- Sits in the inlet of a single-use silica column and spreads the liquid over a porous disc.
- It fills a round hollow in the column's cap, 18.5 mm deep, 20.7 mm across at the open end and 20.2 at the closed end. Datum: the open end.
- Liquid enters through a 3.4 mm hole in the middle of the closed end, at up to 250 mL/min.
- The disc, 28 mm across, lies flat against the open end and keeps this part in.
- No more than 0.6 mL may stand in the hollow, or the separated compounds smear.
- 20 bar, equal on all sides. Water, alcohols, heptane and ethyl acetate; nothing may leach into the sample.
- 800 a year, dropped in by hand.

Left empty, the hollow would hold 6 mL, ten times what is allowed. So the part is a solid plug with a narrow way through.

It is turned from medical-grade polypropylene bar. With a wall of almost 9 mm round its bore, a moulding would sink and hold voids.

The outside tapers from 20.3 to 19.8 mm and follows the hollow with 0.2 mm all round, so it drops in by hand. The length is 18.25 mm, 0.25 less than the depth. The turned length and the depth of the moulded hollow can each be 0.1 mm out, so with only 0.05 mm to spare the part could stand 0.15 mm proud and hold the disc off the open end. With 0.25 mm it stays at least 0.05 mm within, and the disc lies flat every time.

A 2.5 mm bore leads the liquid down. At the foot it opens into a recess 17 mm across and 0.6 mm deep, from which the flow enters the disc over a wide area. A rim 1.65 mm wide stands on the disc around it.

Bore 0.09, recess 0.14, side gap 0.23 and the gap at the closed end 0.08 mL add up to 0.54 mL, which is within the 0.6 allowed. If length and depth err the other way, the end gap grows to 0.45 mm and the sum to 0.60 mL, just at the limit.

CAD program (build123d, mm):

```python
"""Small distributor. The hollow's open end is at z = -3, and its closed end lies above."""

from build123d import *

PASSAGE = 2.5
SMALL = dict(r=18.5, below=93, above=7, thread=46, skirt=19, dome=15, rib=2.2, foot=10, bar=20, reach=56, arm=2.6, tip=5, past=20)
PLUG_END = -3
BARREL_WALL = 4.5
COLUMN_WALL = 3.5
END_GAP = 0.25  # at the closed end, as the part's length and the hollow's depth can each be 0.1 out


def spin(points, mode=Mode.ADD):
    """An outline of (r, z), revolved about z."""
    revolve(Plane.XZ * outline(points), Axis.Z, mode=mode)


def outline(points):
    with BuildSketch() as sketch:
        with BuildLine():
            Polyline([p[:2] for p in points], close=True)
        make_face()
        for u, v, r in (p for p in points if len(p) == 3):
            fillet(sketch.vertices().sort_by_distance((u, v, 0))[0], r)
    return sketch.sketch


def turned(*points):
    with BuildPart() as part:
        spin(points)
    return part.part


def distributor_profile(r, skirt, **_):
    """It fills the hollow in the cap, and spreads the flow over the porous disc."""
    edge, top, recess = r - BARREL_WALL - 3.85, skirt - COLUMN_WALL - END_GAP, PLUG_END + 0.6
    return [(edge - 0.25, top), (edge, PLUG_END), (edge - 1.65, PLUG_END), (edge - 1.65, recess), (PASSAGE / 2, recess), (PASSAGE / 2, top)]


def make_distributor(**sizes):
    return turned(*distributor_profile(**sizes))


result = make_distributor(**SMALL)
```
